At the left end of a chiller's condenser, this plate holds the tubes and ties the cabinet's front frame to the fan shroud. In mm, x is from the centreline, y from the case front, z from the floor.

The frame's rear face is at y 2.7, the shroud's front face at y 72. Both fix at x −120, z 110 and 314.

The fins end at x −108.1 and fill z 97.7 to 326.3. Air must reach their full width. Eighteen passes of 9.52 copper tube alternate between y 40 and y 18, from z 319.95 down in steps of 12.7; after lacing they are swollen to 9.72. Their U-bends begin at x −113.3.

Fins, tubes, shroud and fan weigh 3.8 kg, centred 65 behind the frame. Half hangs on this plate; crate shocks reach 3 g. The air is dry, at 10 to 35 °C. Make 1,000 a year.

The plate is a bracket with eighteen tube holes. Half the load at 3 g is 1.9 × 3 × 9.81 = 56 N. At 65 mm that makes 3.6 N·m, which the two front screws, 204 mm apart, take with 18 N each. Sheet of 1.5 mm is ample.

I use galvanised DX51D, laser-cut and bent. In dry air its cut edges need no coating afterwards.

Both flanges are 19 mm and turn outward, away from the fins. Turned inward, they would cover 17 mm of the fins' width. Their 3.3 mm holes take tapping screws, so no nuts are needed.

The web's inner face is at x −109, 0.9 mm from the last fin. Its outer face is 2.8 mm short of the U-bends, so each tube is still straight where it passes the plate. Tube holes are 9.72 mm: there is 0.2 mm of play for lacing, and the swollen tube then sits tight and carries the fins.

The part in build123d (millimetres):

```python
"""Left end plate."""

import math
from build123d import *

X, Y, Z = Vector(1, 0, 0), Vector(0, 1, 0), Vector(0, 0, 1)
UP = (Align.CENTER, Align.CENTER, Align.MIN)
CUT, BOTH = Mode.SUBTRACT, (-1, 1)
SKIN = 1.2
SHEET = 1.5
INNER_FRONT = SKIN + SHEET
PILOT = 3.3
SWOLLEN = 9.72
TUBE_PITCH = 25.4
HAIRPINS = 9
ROW = TUBE_PITCH * math.cos(math.radians(30))
FIN = (44, HAIRPINS * TUBE_PITCH)
COIL_Y = 29
COIL_Z = 212
COIL_HALF = 109
FIN_HOLES = [((-1) ** k * ROW / 2, (HAIRPINS - 0.5 - k) * TUBE_PITCH / 2) for k in range(2 * HAIRPINS)]
PASSES = [(COIL_Y + y, COIL_Z + z) for y, z in FIN_HOLES]
SHROUD_Y = 72
END_LEG = 19


def at(point, z=Z, x=None):
    """A place at a point, with its z axis along z."""
    return Location(Plane(point, x_dir=x or (Y if abs(z.X) > 0.9 else X), z_dir=z))


COIL_SCREWS = [at((s * (COIL_HALF + 11), y, COIL_Z + t * 102), way) for y, way in ((SKIN, -Y), (SHROUD_Y + SHEET, Y)) for s in BOTH for t in BOTH]


def holes(places, d, depth=12):
    with Locations(*places):
        Cylinder(d / 2, depth, mode=CUT)


def tray(plane, x0, x1, y0, y1, t, legs):
    """A sheet on the plane with flanges at x0, x1, y0 and y1, bent at radius t; a negative leg folds down. The corners are relieved."""
    gap = 2 * t + 1
    xa, xb, ya, yb = (edge + s * gap * bool(leg) for edge, s, leg in zip((x0, x1, y0, y1), (1, -1, 1, -1), legs))
    xm, ym = (xa + xb) / 2, (ya + yb) / 2
    with BuildPart() as part:
        with Locations((xm, ym)):
            Box(xb - xa, yb - ya, t, align=UP)
        for leg, middle, out, length in zip(legs, ((x0, ym), (x1, ym), (xm, y0), (xm, y1)), (-X, X, -Y, Y), (yb - ya, yb - ya, xb - xa, xb - xa)):
            if leg:
                with BuildSketch(Plane((*middle, t * (leg < 0)), x_dir=out, z_dir=out.cross(Z * leg))):
                    RectangleRounded(4 * gap, 2 * abs(leg), 2 * t, align=(Align.MAX, Align.MIN))
                    with Locations((-t, t)):
                        RectangleRounded(4 * gap, 2 * abs(leg), t, align=(Align.MAX, Align.MIN), mode=CUT)
                    Rectangle(gap, abs(leg), align=(Align.MAX, Align.MIN), mode=Mode.INTERSECT)
                extrude(amount=length / 2, both=True)
    return plane * part.part


side = -1

with BuildPart() as plate:
    web = Plane.YZ.offset(side * (COIL_HALF + SHEET / 2) - SHEET / 2)
    add(tray(web, INNER_FRONT, SHROUD_Y, COIL_Z - FIN[1] / 2, COIL_Z + FIN[1] / 2, SHEET, (side * END_LEG, side * END_LEG, 0, 0)))
    holes([at((side * COIL_HALF, y, z), X) for y, z in PASSES], SWOLLEN)
    holes(COIL_SCREWS, PILOT)

result = plate.part
```
